The lifting deck of our cart has four guide posts that slide down through fixed shelves. Something on each post's lower end has to stop the deck at the top of its stroke.

The post is 49.2 mm across with an M16 thread in its end. It passes through a 58 mm hole in the shelf. Round that hole, under the shelf, lie four screw washers whose inner edges are 37.5 mm from the post's axis. With the deck down, the post's end is 120 mm above the ground, and nothing, the 16 mm high screw head included, may hang below 90 mm.

If a cylinder runs on at full relief pressure, one post pulls up with 31 kN. Eighty a year.

The stop has to be wider than the 58 mm hole and narrower than the 75 mm between the screw washers. I make it a plain disc of 70 mm. It overlaps the shelf by 6 mm all round, which is 1,200 mm² and 26 N/mm² at 31 kN, and clears the washers by 2.5 mm.

Height allows 14 mm at most. I take 12 mm, so the screw head ends at 92 mm. The shelf pushes the disc off the post, and only the screw's head holds it, about 21.6 mm further in. Across a diameter that makes 31 kN x 21.6 mm / 3.14 = 0.21 kN m on 1.26 cm³, about 170 N/mm².

It is laser-cut from S355 with a 17.5 mm hole for the M16 screw, then tumbled and zinc-plated. A lathe would add nothing, since neither the rim nor the hole has to fit closely.

The model, in CadQuery:

```python
"""Stop washer."""

import cadquery as cq

STOP_D = 70
STOP_T = 12
CLEAR = {3: 3.4, 4: 4.5, 5: 5.5, 6: 6.6, 8: 9, 10: 11, 12: 13.5, 16: 17.5, 20: 22}

washer = cq.Workplane("XY").circle(STOP_D / 2).circle(CLEAR[16] / 2).extrude(STOP_T)

result = washer
```
